Each cylinder head of an oil-free air pump breathes through its own intake filter, and you have the housing. Datum is the face of the head's port, which points sideways; outward is positive.

The port is threaded G 3/8, 11 mm deep. The head's wall lies 2.5 mm behind the port's face. The element is a foam ring, 36 mm outside, 18 mm bore and 40 mm long when free; it should be squeezed by about a quarter, with air passing from outside to inside. The lid has its roof at 35 mm and a bore of 53.3 mm. It locks by a 40 degree turn on three lugs, 24 degrees wide each, of 54.6 mm diameter and within 2.5 mm of the roof.

The frame is 45 mm from the port. The air drawn is up to 140 L/min, in dusty shops, and the head runs hot. Quantity: 6,000 a year, two per machine.

Lugs, neck and element seat all in one piece suit an injection moulding. Glass-filled PA6 stands the warmth of the head and holds a thread. The thread is turned afterwards, on a neck 9 mm long.

The neck's bore is 10 mm, so 140 L/min flows at about 30 m/s. Air enters by eight holes of 4.4 mm, 122 mm² against the neck's 79 mm², so the holes don't throttle it. They sit in the floor at 21 mm radius, outside the foam, and open toward the head, so little falling dust gets in.

A short collar inside fits the foam's bore and keeps air from slipping under it. The floor's inner face is at 5.5 mm, which leaves 29.5 mm under the lid for 40 mm of foam.

The wall is a little over 2 mm thick and 53 mm across, with draft toward the open end. The three lugs lie at the rim.

The model, in CadQuery:

```python
"""Filter can."""

import cadquery as cq

G38 = 16.66


def spin(points):
    """Revolves points (radius, place along the axis) about z."""
    return cq.Workplane("XZ").polyline(points).close().revolve(360, (0, 0), (0, 1))


CAN_R = 26.5
CAN_FLOOR = 3
CAN_H = 35
NECK_L = 9
CAN_IN = [(5, -NECK_L), (5.3, CAN_FLOOR + 2.5), (7.2, CAN_FLOOR + 2.5), (7.4, CAN_FLOOR + 6), (8.8, CAN_FLOOR + 6), (9.1, CAN_FLOOR + 2.5), (CAN_R - 2.7, CAN_FLOOR + 2.5), (CAN_R - 2.2, CAN_H)]
LUGS = 3
LUG_ARC = 24
LUG_R = CAN_R + 0.8
LUG_Z = CAN_H - 2.5


def sectors(points, start, arc):
    """Revolves points (radius, z) through an arc, at each lug of the bayonet."""
    sector = cq.Workplane("XZ").polyline(points).close().revolve(arc, (0, 0), (0, 1))
    lugs = cq.Workplane("XY")
    for k in range(LUGS):
        lugs = lugs.add(sector.rotate((0, 0, 0), (0, 0, 1), start + 360 * k / LUGS))
    return lugs


stock = 0

can = spin([*CAN_IN, (CAN_R - 0.2, CAN_H), (CAN_R, LUG_Z), (CAN_R - 0.4, CAN_FLOOR), (G38 / 2 + 2 * stock, CAN_FLOOR), (G38 / 2 + stock, -NECK_L)])
can = can.union(sectors([(CAN_R - 1, LUG_Z), (LUG_R, LUG_Z), (LUG_R, CAN_H - 1), (CAN_R - 1, CAN_H - 0.2)], -LUG_ARC / 2, LUG_ARC))

# air inlets
inlets = (
    cq.Workplane("XY", origin=(0, 0, CAN_FLOOR))
    .polarArray(21, 0, 360, 8)
    .circle(2.2)
    .extrude(2.5)
)

result = can.cut(inlets)
```
